- **Purpose:** closes the top of a cabinet's side opening and holds down a removable roof. No fastener may show when the side cover is on.
- **Datum:** front post's rear face, cabinet's side face, roof's underside.
- **Posts:** the rear post begins at 1696.5 mm.
- **Roof:** 87 kg, at worst borne by the two side rails alone. Over each hang two M8 studs, 135 mm long, at 148.25 and 1548.25 mm. A 9 mm collar, 1 mm high, surrounds each stud's root. Their flange nuts are 17.9 mm across and go on from below, through the open side.
- **Side cover:** its upper edge lies 123 mm below the roof and needs a 3 mm gap. Its frame reaches 21.5 mm in from the side face.
- **Switch lug:** a 6 mm steel lug is welded under the rail near mid-length, 24 to 30 mm from the side face.
- **Quantity:** 40 a year, two per machine, for a dry hall.

The roof has to lift off, yet its nuts must be hidden, so its studs pass right down through this rail.

- **Stock:** S235 tube, 60 mm wide, 120 mm high, 3 mm wall, sawn to 1696.5 mm and welded between the posts. The height brings its underside to 3 mm above the cover.
- **Stud holes:** 12 mm, through both walls. They swallow the 9 mm collars, so the roof lies flat, and leave (12 − 9) / 2 = 1.5 mm round each collar for a welded frame's errors. The stud stands out 135 − 120 = 15 mm below, enough for its nut.
- **Place:** 40 mm from the side face. The nut's flange then begins at 31 mm, 9.5 mm behind the cover's 21.5 mm frame.
- **Load:** half the roof is 427 N. Spread along the rail, 427 × 1696.5 / 8 / 31,500 = 3 MPa.

The part in OpenSCAD (millimetres):

```openscad
// Side head rail. z runs along it from the front post's rear face, x points to the cabinet's side face, y up.
// x = y = 0 is the tube's middle: 30 from the side face, 60 under the roof.

$fn = 96;

SHEET = 1.5;
DEPTH = 1800;
// tubes 60 x 60, 60 x 40 and 40 x 40; side top rails 120 x 60
POST = 60;
SLIM = 40;
TUBE_WALL = 3;
HEAD_H = 120;
STUD_PLATE = [30, 50, 2];
// the sides' clear span
BAY_Y0 = SHEET + STUD_PLATE[2] + SLIM;
BAY_Y1 = DEPTH - POST;
BAY_L = BAY_Y1 - BAY_Y0;
ROOF_STUD_IN = 40;
ROOF_STUD_YS = [-700, 700];
ROOF_STUD_HOLE = 12;
eps = 0.1;

module rounded_rectangle(wide, high, r) {
    offset(r = r)
        square([wide - 2 * r, high - 2 * r], center = true);
}

// A cold-formed hollow section along z.
module box_tube(wide, high, wall, length) {
    linear_extrude(height = length)
        difference() {
            rounded_rectangle(wide, high, 2 * wall);
            rounded_rectangle(wide - 2 * wall, high - 2 * wall, wall);
        }
}

difference() {
    box_tube(POST, HEAD_H, TUBE_WALL, BAY_L);
    for (y = ROOF_STUD_YS)
        translate([POST / 2 - ROOF_STUD_IN, 0, BAY_L / 2 + y])
            rotate([90, 0, 0])
                cylinder(d = ROOF_STUD_HOLE, h = HEAD_H + 2 * eps, center = true);
}
```
